- Needed: the piece that joins a forklift's mast rail to its seat in the chassis; 80 a year.
- Coordinates: x back from the load axle, y out from the truck's middle, z up from the floor.
- Rail: a flat steel back at y 313, x 170 to 330, which can be welded to. It runs on down past the seat, to z 102.
- Seat: a milled face at z 260, x 160 to 320, y 315 to 425, with M20 threads 40 deep at x 195 and 285, y 362.
- A chassis plate rises 5 mm above the seat from y 425 outward.
- Load with the rated payload: about 20 kN down and 20 kN rearward.
- The mast is lifted in complete, and must come off again for repair.

The foot is a ledge on the rail's back that sits on the seat. I saw it 156 long from S355 flat bar of 90 x 50, mill it to 89 wide and 48 high, and weld it to the rail along its top, up its rear end and up the rail's front edge, past which the foot stands 8 mm. Its lower edge gets no weld: the seat stands only 2 mm from the rail there, and a bead would keep the foot off it. It ends at y 402, 23 mm short of the chassis plate, so the mast can be brought in without catching there.

Two M20 screws hold it, in 22 mm holes that leave room to align the mast. Counterbores of 33 mm, 21 deep, sink the heads and leave 27 mm of steel beneath them. A 60 mm screw then has 33 mm in the seat's thread. The rearward 20 kN is carried by friction under the two screws.

The 48 mm height gives the weld a long side to carry the 20 kN that comes down the rail. Besides the holes, only the underside and the side toward the rail are machined.

The model, in OpenSCAD:

```openscad
// Mast foot.
//
// The origin is midway between the screws, on the seat's face: x 240, y 362, z 260 on the truck.

$fn = 96;
eps = 0.01;

PASS_20 = 22;

OUTER_Y = 313;
SEAT_X = [160, 320];
FOOT_H = 48;
FOOT_Y = 402;
SEAT_MIDDLE = (SEAT_X[0] + SEAT_X[1]) / 2;
FOOT_BOLTS = [for (side = [-1, 1]) [SEAT_MIDDLE + side * 45, 362]];

module block(xs, ys, zs) {
    translate([xs[0], ys[0], zs[0]])
        cube([xs[1] - xs[0], ys[1] - ys[0], zs[1] - zs[0]]);
}

module hole(diameter, start, end) {
    translate([0, 0, start])
        cylinder(d = diameter, h = end - start);
}

module foot() {
    y = FOOT_BOLTS[0][1];
    half = (SEAT_X[1] - SEAT_X[0]) / 2 - 2;

    difference() {
        block([-half, half], [OUTER_Y - y, FOOT_Y - y], [0, FOOT_H]);
        for (bolt = FOOT_BOLTS)
            translate([bolt[0] - SEAT_MIDDLE, 0, 0]) {
                hole(PASS_20, -eps, FOOT_H + eps);
                hole(33, FOOT_H - 21, FOOT_H + eps);
            }
    }
}

foot();
```
